- Turns with a mixer's drum and lets a rod from below hold it at 39, 59, 79 and 130° from upright, to either side. It must also end the tilt between 135 and 170° each way, so that a cable can't wind up.
- All radii are from the tilt axis. The rod is 12 mm thick and tapers over 10 mm to 9 mm near its tip. A spring lifts the tip to radius 59 mm, and a pedal draws it back 16 mm.
- The rod's top guide is fixed under the axis: upper face at 73 mm, 40 mm wide fore and aft.
- It sits on a 30 mm journal against a 42 mm shoulder, with 9 mm of axial room.
- Holding torque: 280 N m.
- Grit and rain. 1,500 a year.

A notch for each angle holds by shape, so I need eight notches in a plate. The rim is at 70 mm, 3 mm clear of the guide and 5 mm clear of the withdrawn rod. The notches are 11 mm deep and end where the rod's tip stops.

Their flanks follow the rod's taper, from 9.3 mm wide at the floor to 12.6 mm at the rim. The rod therefore finds its way in and seats with little play.

At mid-notch the force is 280/0.0645 = 4,300 N. The narrowest web, between notches 20° apart, is about 11 mm wide. In 8 mm plate it bends with some 140 MPa, which S235 carries, and 8 mm leaves 1 mm of axial room.

A tooth opposite the upright point, 14 mm wide, reaches out to 84 mm. It meets the guide at 159° either way. The disc is laser cut, with a 30.4 mm bore, and welded to the shoulder.

CAD program (CadQuery, mm):

```python
"""Index disc, drawn as it stands for loading: z is the tilt axis, +x points down to the rod, and the upright point lies at -39 degrees."""

import cadquery as cq

THICK = 8
SLIP = 0.4
TILT = 39  # the drum's axis leans back so far from upright
PIVOT_D = 30
DISC_R = 70
NOTCH_DEPTH = 11
LOCKS = (TILT, 59, 79, 130)  # degrees from upright, to either side: load, mix, pour half a batch, empty
STOP_W, STOP_R, STOP_ANGLE = 14, 84, 180 - TILT  # a tooth ends the tilt at the top guide, so that the cable can't wind up
ROD_D = 12
ROD_PLAY = 0.6
TIP_D = 9  # tip and notches taper by 8.5 degrees a side, which eases the pedal and still locks itself

floor = DISC_R - NOTCH_DEPTH
mouth = (ROD_D + ROD_PLAY) / 2
flank = [(floor, (TIP_D + ROD_PLAY) / 2 - 0.15), (DISC_R, mouth), (DISC_R + 1, mouth)]
notch = (
    cq.Workplane("XY")
    .polyline(flank + [(x, -y) for x, y in reversed(flank)])
    .close()
    .extrude(THICK)
    .edges("|Z")
    .edges("<X")
    .fillet(1)
)
stop = (
    cq.Workplane("XY")
    .center(STOP_R / 2, 0)
    .rect(STOP_R, STOP_W)
    .extrude(THICK)
    .edges("|Z")
    .fillet(2)
    .rotate((0, 0, 0), (0, 0, 1), STOP_ANGLE)
)
pivot = cq.Workplane("XY").circle((PIVOT_D + SLIP) / 2).extrude(THICK)

result = cq.Workplane("XY").circle(DISC_R).extrude(THICK).union(stop).cut(pivot)
for side in (-1, 1):
    for angle in LOCKS:
        result = result.cut(notch.rotate((0, 0, 0), (0, 0, 1), side * angle - TILT))
```
